In a robot joint's brake, a ground steel star, 2 mm thick with a 28.2 mm bore and a hub 41 mm across, is clamped on the motor shaft between two of these washers and slips against them when the torque gets too high. The shaft is 27.96 mm across with a flat 13.2 mm from its axis, which must carry the washer round; a spring presses the stack together with 320 N, and the locking pin's tip comes in to 21.2 mm from the axis, overlapping the washers' edges by 0.5 mm along the shaft. Slip starts at up to 2.4 N m, shared by the two washers, in a dry closed housing, and six are used yearly.

It has to rub on ground steel without seizing, so I choose phosphor bronze. The outside is 41 mm across, the full width of the star's hub, and at a radius of 20.5 it passes the pin's tip by 0.7 mm.

The bore is 28.2 mm with a flat at 13.3 mm, so the washer slides along the shaft yet can't turn on it. Then the slip happens at the star's ground faces, not between washer and shaft. Each washer takes half of 2.4 N m. The flat bears near its end, 4.6 mm off centre, so 1.2 / 0.0046 = 260 N presses there; 1.5 mm of thickness gives it an edge to press on.

The rubbing face measures π x (20.5² - 14.1²) = 696 mm², and 320 N on it makes 0.46 MPa, which is low for bronze. The outline is laser-cut from sheet, and tumbling takes off the burr that would otherwise score the star.

The part in CadQuery (millimetres):

```python
"""Large friction washer."""

import math
import cadquery as cq

FRICTION_T = 1.5  # the brake's friction washers

star_r = 24
end_r = 14
flat = 13.2

bore_r = end_r + 0.1
flat_x = flat + 0.1
flat_y = math.sqrt(bore_r**2 - flat_x**2)

result = (
    cq.Workplane("XY")
    .circle(star_r - 3.5)
    .moveTo(flat_x, flat_y)
    .threePointArc((-bore_r, 0), (flat_x, -flat_y))
    .close()
    .extrude(FRICTION_T)
)
```
